A bell-shaped shade is wanted for a desk lamp, dark outside and pale inside. It hangs on a B22 holder with a 28.5 mm barrel, its top clamped between two rings 35 mm across, which also earth it. The lower ring has a knurled rim 31.6 mm across, 27 to 34 mm below the top, that fingers must reach. The bulb is 60 mm across, up to 40 W, and its tip is 118 mm below the top; it shouldn't glare from the side. The shade hangs on a friction joint that holds 0.9 N m. The other parts use 0.23 N m, and each 100 g of shade adds about 0.18. Its edge gets handled and may see a 30 N push. 1,200 a year, with no deep-drawing press.

Weight settles the material. In 1 mm aluminium 5052 the shade is about 130 g and adds 0.24 N m; in brass it would be 420 g and take the total past the 0.9 N m that the joint holds.

It is spun in stages, with annealing between them, then enamelled. The bead round the neck is wider than the throat below it, so the mandrel has to split to come out.

The flat crown has a 29 mm hole, leaving a 3 mm ledge under the rings, masked bare for earth. The neck widens before the knurled rim, giving fingers 13 mm or more around it.

The mouth is 164 mm across and 127 mm down, 9 mm past the bulb's tip. The wall stays about 29 mm from the bulb at its widest, for heat. The rim is rolled outwards, which stiffens the edge and leaves nothing sharp to hold.

CAD program (CadQuery, mm):

```python
"""Shade, upside down: z = 0 is the underside of the crown, from which depths are measured, and the mouth is toward +z."""

import math

import cadquery as cq

SHADE_T, SHADE_HOLE = 1, 29  # hole for a B22 holder
SHADE = [(0, 0), (23.2, 0, 2.5), (23.5, 20, 27), (32.6, 31.5, 4), (29.6, 39.3, 2), (55.5, 55, 38), (60.7, 107, 45),
         (79.3, 127.4, 1.6), (82.8, 125.6, 1.6), (80.2, 122.7, 1.6), (78.3, 124.5)]  # ends in the rolled rim


def bends(corners, offset=0):
    """Start, middle and end of each rounded corner, offset to the right of the path."""
    arcs = []
    for before, corner, after in zip(corners, corners[1:], corners[2:]):
        p, r = cq.Vector(*corner[:2]), corner[2]
        u = (p - cq.Vector(*before[:2])).normalized()
        v = (cq.Vector(*after[:2]) - p).normalized()
        side = math.copysign(1, u.cross(v).z)  # 1 for a left turn
        inward = (v - u).normalized()
        centre = p + inward * (r / math.cos(u.getAngle(v) / 2))
        radius = r + side * offset
        points = (
            centre + cq.Vector(u.y, -u.x) * (side * radius),
            centre - inward * radius,
            centre + cq.Vector(v.y, -v.x) * (side * radius),
        )
        arcs.append([(q.x, q.y) for q in points])
    return arcs


corners = SHADE
wall = SHADE_T
hole = SHADE_HOLE

# the rim's end, square to the last straight
(x0, y0), (x1, y1) = corners[-2][:2], corners[-1]
length = math.hypot(x1 - x0, y1 - y0)
rim = (x1 + wall * (y1 - y0) / length, y1 - wall * (x1 - x0) / length)

# inside of the spinning, from the holder hole to the rim
profile = cq.Workplane("XZ").moveTo(hole / 2, 0)
for start, middle, end in bends(corners):
    profile = profile.lineTo(*start).threePointArc(middle, end)
profile = profile.lineTo(x1, y1).lineTo(*rim)

# and back along the outside
for start, middle, end in reversed(bends(corners, wall)):
    profile = profile.lineTo(*end).threePointArc(middle, start)
profile = profile.lineTo(hole / 2, -wall).close()

result = profile.revolve(360, (0, 0, 0), (0, 1, 0))
```
